Three 4 inch hoses feed one round inlet of a dust collector. The manifold between them consists of three equal pieces; design that piece. The datum is the centre of the socket's end face, with the axis pointing away from the machine.

- Socket: the round end of an ABS sleeve, 209.3 mm outside and 204.3 mm inside, to which the three pieces are joined airtight. Each takes a third of the circle and meets its two neighbours. A tongue on the socket's end, 202.9 mm outside and 200.1 mm inside, reaches 2.5 mm into the pieces and centres them.
- Hose end: a spigot 100 mm outside, for a hose and its clamp or a push-on rubber cap 22 mm deep.
- Neighbouring spigots need at least 60 mm between them for hands and clamps.
- Wood chips pass at 20 m/s, so there should be no ledges to catch them. Suction is up to 1,700 Pa.
- 6,000 pieces a year.

Three equal pieces let one mould serve the whole manifold, and 6,000 a year pays for it. The material is ABS, which can be welded along the joints.

Each piece runs in straight lines from its third of the socket to a round port, so chips meet no step in its walls. At the joint, the end of the socket's tongue stands 1.9 mm inside the wall at the mitres and 3.5 mm midway between them, and its bare square face would catch them. So once the manifold is welded, a bead of polyurethane sealant is laid through the socket, all round the corner in front of the tongue. It is smoothed to a slope about 10 mm long, from the wall to the tongue's inner edge, and cures before the manifold is used. A moulded slope would trap the core: at the tongue it would come within 47.4 mm of the port's axis, while the port's bore has a radius of 48.8 mm at its root. Two flat mitres, 120° apart, close the piece against its neighbours. 

The port leans out by 30°. At its root that leaves about 82 mm between neighbouring spigots. The angle also suits the mould, which opens along the port. The outermost wall starts 52.6 mm from the port's axis and ends at 50.8 mm, so it still has draft. At 32° it would start at 48.5 mm, and the core would be trapped.

The spigot is 44 mm long, which takes hose and clamp or the cap. It grows from 100 mm at its end to 101.5 mm at its root, so a 4 inch hose, 101.6 mm inside, loses nearly all its play as it is pushed on, and the clamp makes it tight.

The part in CadQuery (millimetres):

```python
"""Adaptor branch. z runs along the port. The socket's axis passes through the origin, 76 mm behind the socket's end face, and leans 30 degrees from z toward -x."""

import math
import cadquery as cq

INLET_D = 203
SLEEVE_L = 76
ADAPTOR_T = 2.5
ADAPTOR_PLAY = 2
ADAPTOR_R = INLET_D / 2 + ADAPTOR_PLAY + ADAPTOR_T
PORT_D = 100
PORT_T = 2
PORT_L = 244
PORT_ROOT = 200
PORT_SPLAY = 30
DRAFT = 1


def slope(degrees):
    return math.tan(math.radians(degrees))


def mouth_plane():
    splay = math.radians(PORT_SPLAY)
    return cq.Plane(
        origin=(0, 0, 0),
        xDir=(math.cos(splay), 0, math.sin(splay)),
        normal=(-math.sin(splay), 0, math.cos(splay)),
    )


def branch_mitres():
    """The third of the room around the mouth's axis that one branch fills."""
    half = PORT_L * slope(60)
    return (
        cq.Workplane(mouth_plane())
        .polyline([(0, 0), (PORT_L, -half), (PORT_L, half)])
        .close()
        .extrude(PORT_L)
    )


def branch_form(inside):
    """A branch's outside, or the room in it: the sleeve's end flows into a port along z. Three of them meet in mitres."""
    run = PORT_L - PORT_ROOT
    spigot = PORT_D / 2 + run * slope(DRAFT) - (PORT_T if inside else 0)
    port = cq.Solid.makeCone(
        spigot, spigot - run * slope(DRAFT), run, pnt=cq.Vector(0, 0, PORT_ROOT)
    )
    return (
        cq.Workplane(mouth_plane())
        .workplane(offset=SLEEVE_L)
        .circle(ADAPTOR_R - SLEEVE_L * slope(DRAFT) - (ADAPTOR_T if inside else 0))
        .copyWorkplane(cq.Workplane("XY", origin=(0, 0, PORT_ROOT)))
        .circle(spigot)
        .loft(ruled=True)
        .union(cq.Workplane(obj=port))
        .intersect(branch_mitres())
    )


# In the welded manifold, a bead of sealant slopes from the wall to the socket's tongue
branch = branch_form(inside=False).cut(branch_form(inside=True))

result = branch
```
